These rings slide on the support rod of an outboard's steering cylinder. The fitter places them on either side of the tilt tube to centre the cylinder and fill the gap.

- Rod: 15.875 mm, greased.
- Thickness: 9 mm, twice the step of the thinner ring used with it.
- Neighbours: flat steel washers 35 mm across, other rings, the flat end of a collar 34.5 mm across, or an arm face that touches only between 22 and 34 mm.
- Load: up to 4.4 kN along the rod, with either face towards any neighbour.
- Outside diameter no more than 36 mm.
- Sea water, sun and grease; must not corrode onto the rod.
- 8,000 a year.

Plastic cannot corrode onto the rod, and 8,000 a year justifies a simple mould. I choose black acetal: it is stiff, slides well and takes up little water.

The ring is 33 mm across with a 16.2 mm bore. Solid, its section would be 8.4 × 9 mm, thick enough to sink and warp as it cools. A ring-shaped pocket 6.2 mm deep, formed from one face, leaves walls of about 2.8 mm all round. The outside and bore have 0.75° of draft so that the ring leaves the mould.

The worst case is the open face against the arm, where only the outer wall touches. That wall has about 266 mm², so 4.4 kN gives 17 MPa, which acetal carries easily. Against a washer both walls bear, and the pressure falls to about 10 MPa.

The model, in build123d:

```python
"""Thick spacer."""

from build123d import *

SLIP_D = 16.2  # bore of collar, washer and spacers
SPACER_D = 33
THICK = 9
SPACER_WALL, SPACER_DRAFT = 2.8, 0.75  # cored from one face
UP = (Align.CENTER, Align.CENTER, Align.MIN)
length = THICK

with BuildPart() as body:
    with BuildSketch(Plane.XZ) as section:
        with Locations(((SPACER_D + SLIP_D) / 4, 0)):
            Trapezoid((SPACER_D - SLIP_D) / 2, length, 90 - SPACER_DRAFT, align=UP[1:])
            Trapezoid((SPACER_D - SLIP_D) / 2 - 2 * SPACER_WALL, length - SPACER_WALL, 90 - 2 * SPACER_DRAFT, align=UP[1:], mode=Mode.SUBTRACT)
        fillet(section.vertices().group_by(Axis.Y)[1], 1)
        fillet(section.vertices().group_by(Axis.Y)[-1], 0.5)
    revolve(axis=Axis.Z)

result = body.part
```
